- Closes the rear of a robot joint and cools its drive board.
- Datum: joint face to the housing, z = 0, outward positive; x and y follow the board.
- Centred by a carrier lip, 57.98 mm outside, standing 1 mm above the joint.
- A link with a 60 mm bore must slide over it.
- Housing: three M2 threads on a 54.5 mm circle at 98.5°, 218.5° and 338.5°, starting at z = −4.
- Board: 56 mm, top at z = 7.6. Six transistors, tops at z = 8.6, within x 8.3 to 16.9, y −11.7 to 2.1; a 2 mm soft pad on them works at 1.5 mm.
- Signal sockets to z = 13.1: x −17.6 to −8.4, y −13.1 to 10.2, and x −22.3 to −18.1, y −7.1 to 2.1.
- Power plugs to z = 17.6: x −4.5 to 6.1, y −26.7 to −16.5.
- A turning 8.3 mm tube ends at z = 11.8 on the axis.
- Dry indoor air, no fan; 1,500 a year.

Heat has to leave through this part, so it is aluminium. I turn it from 6061-T6 bar and mill the pocket, windows and grooves.

The outside is 59.8 mm, which lets the link pass. A 58 mm H8 register sits on the carrier's lip.

Over the transistors I leave a land at z = 10.1, which squeezes the 2 mm pad to 1.5 mm. Round the land the lid is pocketed to 2.2 mm, giving 3.7 mm of room above the board. Eight grooves, 1.6 mm wide and 1.2 mm deep, add surface over the land. Where they run out over the pocket, 1 mm of metal remains.

The top is at z = 13.5, just above the sockets, so their plugs still reach. One stepped window serves all the signal sockets and one rectangle both power plugs. The tube turns in a 9 mm opening with 0.35 mm all round.

CAD program (build123d, mm):

```python
"""Cover, built with the joint face on z = 0; the Z_ values count from 53 mm below that face.

The board's x and y are u and v here. They are turned by PLUG_TURN, so an angle given from the board is 14 degrees less in this program.
"""

from math import cos, radians, sin
from build123d import *

Z_SEAM = 53
Z_TOP = 66.5
Z_LAND, Z_LID = 63.1, 64.3  # inside of the cover
LEAD_IN = 0.3
COUNTERSINK = 4.4
REGISTER_D = 58
COVER_D, COVER_CIRCLE, COVER_FIRST, COVER_EDGE = 59.8, 54.5, 84.5, 0.3
OPENING_D, OPENING_EDGE = 9, 0.7
COVER_BORE, REGISTER_H = 57, 2
PLUG_TURN, GROOVE_TURN = -14, -43
WINDOW_MAIN, WINDOW_STEP, WINDOW_R = (-17.9, -13.5, -8, 10.7), (-22.6, -7.5, -17, 2.5), 0.8  # u0, v0, u1, v1
POWER_AT = (0.8, -21.6)
POWER_WINDOW = (11.4, 11)
GROOVE_W, GROOVE_DEPTH, GROOVE_PITCH, GROOVE_START, GROOVE_EDGE = 1.6, 1.2, 2.6, 7.6, 0.2
GROOVE_ENDS = (26.5, 27.3, 27.8, 28, 24.4, 23.4, 25, 20)
LAND, POCKET_D, POCKET_R = (7.5, -12.8, 17.7, 3.2), 56.8, 3.2  # the land over the transistors
BOARD_HOLE = 2.2


def polar(r, angle):
    return (r * cos(radians(angle)), r * sin(radians(angle)))


def circle_of(d, count, first=0):
    return [polar(d / 2, first + 360 * k / count) for k in range(count)]


def turn(point, angle):
    a = radians(angle)
    return (point[0] * cos(a) - point[1] * sin(a), point[0] * sin(a) + point[1] * cos(a))


COVER_AT = circle_of(COVER_CIRCLE, 3, COVER_FIRST)
GROOVES = [[turn((s, (k - (len(GROOVE_ENDS) - 1) / 2) * GROOVE_PITCH), GROOVE_TURN) for s in (GROOVE_START, end)] for k, end in enumerate(GROOVE_ENDS)]


def outline(base, *corners):
    """Half section of a round piece as (radius, height above base). A corner is (diameter, height) or (diameter, height, chamfer)."""
    raw, points = [Vector(c[0] / 2, c[1] - base) for c in corners], []
    for k, corner in enumerate(corners):
        ends = [raw[k] + (raw[j % len(raw)] - raw[k]).normalized() * corner[2] for j in (k - 1, k + 1)] if len(corner) == 3 else [raw[k]]
        points += [(p.X, p.Y) for p in ends]
    return points


def section(points):
    return Face(Wire.make_polygon([(r, 0, z) for r, z in points]))


def at(points, z):
    return [(x, y, z) for x, y in points]


def span(box):
    """Middle and size of a rectangle given by two corners."""
    return ((box[0] + box[2]) / 2, (box[1] + box[3]) / 2), (box[2] - box[0], box[3] - box[1])


def lifted(sketch, z):
    return Pos(0, 0, z) * sketch


COVER = outline(
    Z_SEAM, (REGISTER_D, Z_SEAM, LEAD_IN), (COVER_D, Z_SEAM, 0.15), (COVER_D, Z_TOP, COVER_EDGE), (OPENING_D, Z_TOP, OPENING_EDGE),
    (OPENING_D, Z_LAND), (COVER_BORE, Z_LAND), (COVER_BORE, Z_SEAM + REGISTER_H), (REGISTER_D, Z_SEAM + REGISTER_H))


def signal_window():
    with BuildSketch() as window:
        for middle, size in map(span, (WINDOW_MAIN, WINDOW_STEP)):
            with Locations(middle):
                Rectangle(*size)
        fillet(window.vertices(), WINDOW_R)
    return Rot(0, 0, PLUG_TURN) * window.sketch


def power_window():
    return Rot(0, 0, PLUG_TURN) * Pos(POWER_AT) * RectangleRounded(*POWER_WINDOW, WINDOW_R, mode=Mode.PRIVATE)


def lid_pocket():
    """Room for the parts on the drive board, round the land that cools the transistors."""
    middle, size = span(LAND)
    with BuildSketch() as pocket:
        Circle(POCKET_D / 2)
        with Locations(middle):
            RectangleRounded(*size, POCKET_R, mode=Mode.SUBTRACT)
    return Rot(0, 0, PLUG_TURN) * pocket.sketch


def cooling_grooves():
    with BuildSketch() as grooves:
        for (x0, y0), (x1, y1) in GROOVES:
            SlotCenterPoint(((x0 + x1) / 2, (y0 + y1) / 2), (x1, y1), GROOVE_W)
    return grooves.sketch


SIGNAL_WINDOW, POWER_OPENING, LID_POCKET, COOLING_GROOVES = signal_window(), power_window(), lid_pocket(), cooling_grooves()

top = Z_TOP - Z_SEAM
with BuildPart() as cover:
    revolve(section(COVER), Axis.Z)
    extrude(lifted(LID_POCKET, Z_LAND - Z_SEAM), Z_LID - Z_LAND, dir=(0, 0, 1), mode=Mode.SUBTRACT)
    extrude(lifted(COOLING_GROOVES, top), GROOVE_DEPTH, dir=(0, 0, -1), mode=Mode.SUBTRACT)
    chamfer(cover.edges(Select.LAST).group_by(Axis.Z)[-1], GROOVE_EDGE)
    for window in (SIGNAL_WINDOW, POWER_OPENING):
        extrude(lifted(window, top), Z_TOP - Z_LID, dir=(0, 0, -1), mode=Mode.SUBTRACT)
    with Locations(at(COVER_AT, top)):
        CounterSinkHole(BOARD_HOLE / 2, COUNTERSINK / 2, Z_TOP - Z_LID, 90)

result = cover.part
```
